This panel closes the front of a tin toy robot's box body and carries its printed chest. It goes on from the front, once the arms are fitted.

Datum: the body's foot, midway between its sides and 23.5 mm in front of its back; z up, the robot faces −y.
- The body shell is 78 mm wide and 88 mm high, of 0.23 mm sheet.
- Seen from the side, the chest's outer line runs through (y, z) = (−31.4, 0), (−42.1, 68) and (−26.5, 88). The shell's side rims run 2.5 mm behind it.
- Each side rim has two tabs, 6.5 mm wide, at z = 34.4 and 76.5. They can be bent 45° over the panel, and their tips turned in 1.6 mm from its rim.
- The shell's top corners are bevelled 2.5 mm.
- Artwork is printed flat beforehand; no heat or paint afterwards.
- It must stand a thumb's grip.
- 20,000 a year.

The print rules out solder, so the shell's own tabs must hold the panel. I use the same 0.23 mm tinplate, pierced flat and then bent in a progressive die, because slots are cheap to pierce before the sheet is bent.

Both long sides are bevelled 2.5 mm at 45°, which brings them back to the shell's rims. Each tab leaves through a notch 0.6 mm deep, lies on the bevel and tucks into a slot 0.7 mm wide.

The crease at z = 68 would crumple the bevels on its inner side, so they are notched away there. They are also cut back at the top, where the shell has its own bevels.

No tab holds the lower edge. An arch 56 mm wide is embossed 1.2 mm proud along it, with a round swell at its middle, and stiffens it against a thumb. The arch's foot has a notch 41 mm wide and 4 mm high.

CAD program (CadQuery, mm):

```python
"""Torso front."""

import math
import cadquery as cq


def sin(angle):
    return math.sin(math.radians(angle))


def cos(angle):
    return math.cos(math.radians(angle))


def tan(angle):
    return math.tan(math.radians(angle))


def polar(radius, angle, centre=(0, 0)):
    return centre[0] + radius * cos(angle), centre[1] + radius * sin(angle)


SIDES = (-1, 1)  # right, left
TIN = 0.23
SLOT_PLAY = 0.1  # round a tab in its slot
BEVEL = 2.5
BEVEL_R = 0.8
CLASP_REACH = 1.6  # along a bevel, from its rim to its slot
CLASP_SLOT, CLASP_NOTCH = 0.7, 0.6
CLASP_SLOT_AT = CLASP_REACH + CLASP_SLOT / 2 - SLOT_PLAY
RELIEF_LEAN = 42
RELIEF_R = 0.8
TORSO_W = 78
TORSO_H = 88
TOP_FRONT, TORSO_BACK = -26.5, 23.5
BAND_H, BAND_SLOPE = 20, 38
BELLY_LEAN = 9
CREASE_R = 3.5
CREASE = (TOP_FRONT - BAND_H * tan(BAND_SLOPE), TORSO_H - BAND_H)
BELLY_FOOT = (CREASE[0] + CREASE[1] * tan(BELLY_LEAN), 0)
TORSO_TAB_W = 6.5
ARCH_W, ARCH_H, ARCH_R, ARCH_PROUD = 56, 11.5, 7, 1.2
SWELL_R, SWELL_H = 10, 15.5
CROTCH_W, CROTCH_H, CROTCH_R = 41, 4, 2

BELLY = cq.Plane((0, *BELLY_FOOT), (1, 0, 0), (0, -cos(BELLY_LEAN), -sin(BELLY_LEAN)))
BAND = cq.Plane((0, *CREASE), (1, 0, 0), (0, -cos(BAND_SLOPE), sin(BAND_SLOPE)))


def arch(workplane, depth):
    """The arch over the legs with its swell, drawn in by depth."""
    half, top, corner = ARCH_W / 2 - depth, ARCH_H - depth, ARCH_R - depth
    swell_y = SWELL_H - SWELL_R
    reach = SWELL_R + CROTCH_R
    rise = ARCH_H + CROTCH_R - swell_y
    fillet_x = math.sqrt(reach**2 - rise**2)
    share = (SWELL_R - depth) / reach
    x, y = fillet_x * share, swell_y + rise * share  # where the swell meets its fillet
    return (
        workplane.moveTo(half, corner - top)
        .lineTo(half, top - corner)
        .tangentArcPoint((half - corner, top), relative=False)
        .lineTo(fillet_x, top)
        .tangentArcPoint((x, y), relative=False)
        .threePointArc((0, SWELL_H - depth), (-x, y))
        .tangentArcPoint((-fillet_x, top), relative=False)
        .lineTo(corner - half, top)
        .tangentArcPoint((-half, top - corner), relative=False)
        .lineTo(-half, corner - top)
        .tangentArcPoint((corner - half, -top), relative=False)
        .lineTo(half - corner, -top)
        .tangentArcPoint((half, corner - top), relative=False)
        .close()
    )


def field_edges(part, height):
    """The arch's edges at this height over the belly."""
    def on_field(edge):
        place = BELLY.toLocalCoords(edge.Center())
        return abs(place.z - height) < 1e-3 and abs(place.x) < ARCH_W / 2 + 1 and abs(place.y) < SWELL_H + 1

    return part.edges().filter(on_field)


def emboss(part, height, lean, top_r, root_r, skin):
    """Raises the arch from the belly; with skin, the same field on the sheet's inner side."""
    base = cq.Workplane(BELLY).workplane(offset=-skin)
    part = part.union(arch(base, skin * tan((90 - lean) / 2)).extrude(height, taper=lean))
    part = field_edges(part, height - skin).fillet(top_r - skin)
    return field_edges(part, -skin).fillet(root_r + skin)


def clasp_slots(part, width):
    """A notch in the rim lets each tab out, and a slot takes its tip."""
    for face, length in ((BELLY, CREASE[1] / cos(BELLY_LEAN)), (BAND, BAND_H / cos(BAND_SLOPE))):
        for s in SIDES:
            # y runs up the bevel from the rim, z into the panel
            at = face.toWorldCoords((s * TORSO_W / 2, length / 2, -BEVEL))
            through = cq.Vector(-s, 0, 0)
            seat = cq.Plane(at, face.zDir.cross(through), through - face.zDir)
            holes = (
                cq.Workplane(seat)
                .workplane(offset=-2 * TIN)
                .rect(width + 4 * SLOT_PLAY, 2 * CLASP_NOTCH)
                .moveTo(0, CLASP_SLOT_AT)
                .slot2D(width + CLASP_SLOT, CLASP_SLOT)
                .extrude(4 * TIN)
            )
            part = part.cut(holes)
    return part


def chest(depth, width):
    """The torso from the side, drawn in by depth and run on past its top and foot."""
    past = 20
    top, foot = polar(past, 90 - BAND_SLOPE, (TOP_FRONT, TORSO_H)), polar(past, BELLY_LEAN - 90, BELLY_FOOT)
    profile = (
        cq.Workplane("YZ", origin=(-width / 2, 0, 0))
        .polyline([top, CREASE, foot, (TORSO_BACK, foot[1]), (TORSO_BACK, top[1])])
        .close()
    )
    if depth:
        profile = profile.offset2D(-depth)
    return profile.extrude(width).edges("|X").edges("<Y").fillet(CREASE_R - depth)


def front_form(skin):
    bevel = BEVEL + skin * tan(22.5)
    form = chest(skin, TORSO_W)
    for x, finish in (
        (TORSO_W / 2, lambda edges: edges.chamfer(bevel)),
        (TORSO_W / 2 - bevel, lambda edges: edges.fillet(BEVEL_R - skin)),
    ):
        form = finish(
            form.edges().filter(lambda e: abs(abs(e.Center().x) - x) < 1e-3 and e.Center().y < TOP_FRONT)
        )
    return emboss(form, ARCH_PROUD, RELIEF_LEAN + 10, 2 * RELIEF_R, RELIEF_R, skin)


def front_outline():
    """The front as it is trimmed: notched between the legs, at the crease and at the shoulders."""
    flat_half, notch = TORSO_W / 2 - BEVEL - BEVEL_R / 2, BEVEL / 2
    half = [(CROTCH_W / 2, CROTCH_H), (CROTCH_W / 2, 0), (TORSO_W / 2, 0),
            (TORSO_W / 2, CREASE[1] - 1.5 * notch), (flat_half, CREASE[1] - 1.3 * notch), (flat_half, CREASE[1] + notch), (TORSO_W / 2, CREASE[1] + notch),
            (TORSO_W / 2, TORSO_H - 4 * notch), (flat_half, TORSO_H - notch), (flat_half, TORSO_H)]
    return (
        cq.Workplane("XZ")
        .polyline(half + [(-x, z) for x, z in half[::-1]])
        .close()
        .extrude(TORSO_W)
        .edges("|Y")
        .filter(lambda e: abs(e.Center().z - CROTCH_H) < 1e-3)
        .fillet(CROTCH_R)
        .edges("|Y")
        .filter(lambda e: abs(e.Center().z) < 1e-3 and abs(abs(e.Center().x) - CROTCH_W / 2) < 1e-3)
        .fillet(notch)
    )


def make_torso_front():
    behind_band = (
        cq.Workplane("XY")
        .box(2 * TORSO_W, TORSO_BACK - TOP_FRONT, BAND_H, centered=(True, False, False))
        .translate((0, TOP_FRONT, CREASE[1]))
    )
    part = (
        front_form(0)
        .cut(front_form(TIN))
        .cut(chest(BEVEL, 2 * TORSO_W))
        .cut(behind_band)
        .intersect(front_outline())
    )
    return clasp_slots(part, TORSO_TAB_W)


result = make_torso_front()
```
